Each leg of a driverless reach truck ends in a load wheel. The wheel needs a housing that closes the leg's end and keeps pallet splinters and rack feet off the tyre.

Measured from the wheel's axle, which is 142.5 mm above the floor:
- The wheel is 285 mm in diameter and 100 mm wide; leave at least 8 mm round it.
- The leg's box ends 162.5 mm behind the axle. It is 114.3 mm wide and 177.8 mm high, with walls of 9.53 mm, and its underside is 70 mm above the floor.
- Upright plates close the inner side from 70 mm above the floor and support the housing there. A removable cover closes the outer side.
- In front, shield the tyre to within 35 mm of the floor, but no lower than 20 mm.
- Stay under 340 mm above the floor, since loads pass over.
- Withstand the truck's full push of 7.1 kN against the front.

Quantity: 300 a year.

One strip bent over the wheel gives a closed roof without a seam. It is laser-cut from 9.53 mm S700MC and rolled to an inner radius of 153 mm, with straight tails front and rear.

The bend's centre is 150 mm above the floor, 7.5 mm over the axle. That leaves 153 - 142.5 = 10.5 mm in front of and behind the tyre, and 18 mm above it. The top comes to 312.5 mm.

The strip is 114.3 mm wide, the same as the leg, so it welds flat against the box's end and meets both side plates. It lies flat only up to 150 mm, where the bend begins. From there to its top at 247.8 mm the strip alone would leave the box's end open behind the bend, with a gap that grows to 33 mm. So the leg's designer is asked to close the box with a 5 mm plate of 93 x 156 mm, which has just over 1 mm of play all round in the opening of 95.2 x 158.7 mm. It is welded in before the arch goes on, 6 mm inside the box's end, so that the weld stays clear of the strip. The rear tail stops at the leg's underside, 70 mm up. The front tail runs on down to 26 mm, where it shields the tyre.

From 70 mm up, the front is held along its inner edge. If 100 mm of its height carries the 7.1 kN push at mid-width, the stress is 7,100 x 57 / (100 x 9.53² / 6) = 267 MPa, which even S355 would bear.

A rack foot can also strike the outer edge, which the removable cover doesn't hold. The lever is then 114.3 mm and the stress 536 MPa, half as much again as S355 bears. So the strip is S700MC, which yields at 680 MPa in this thickness. The designer of the inner plate that holds its front is asked for the same steel and thickness. A full-penetration weld of matching strength joins the two, laid in thin runs because heat softens this steel. The bending runs on through that plate into the leg, which stays S355, so the leg's designer is asked for a full-penetration weld to the plate too, over the leg's whole height. If all 177.8 mm share it, the stress there is 7,100 x 114.3 / (177.8 x 9.53² / 6) = 302 MPa, under 355. This weld is laid from the wheel's side and dressed flush on the other, where the leg's end stop lies 1 mm from the plate.

The model, in FreeCAD:

```python
"""Wheel arch. The origin is the bend's centre, 7.5 mm above the wheel's axle, at one edge of the strip; +y points to the front and +z up."""

import FreeCAD as App
import Part
from FreeCAD import Vector

T10 = 9.53  # S700MC: S355 would bend under a push on the outer edge
LEG_Z = 70
LEG_W = 114.3
ARCH_Z, ARCH_R, ARCH_FOOT = 150, 153, 26

outer = ARCH_R + T10
rear_z = LEG_Z - ARCH_Z
front_z = ARCH_FOOT - ARCH_Z


def line(y1, z1, y2, z2):
    return Part.LineSegment(Vector(0, y1, z1), Vector(0, y2, z2)).toShape()


def bend(radius):
    """The half circle over the wheel, from rear to front."""
    return Part.Arc(Vector(0, -radius, 0), Vector(0, 0, radius), Vector(0, radius, 0)).toShape()


profile = Part.Wire([
    bend(outer),
    line(outer, 0, outer, front_z),
    line(outer, front_z, ARCH_R, front_z),
    line(ARCH_R, front_z, ARCH_R, 0),
    bend(ARCH_R),
    line(-ARCH_R, 0, -ARCH_R, rear_z),
    line(-ARCH_R, rear_z, -outer, rear_z),
    line(-outer, rear_z, -outer, 0),
])

result = Part.Face(profile).extrude(Vector(LEG_W, 0, 0))
Part.show(result)
```
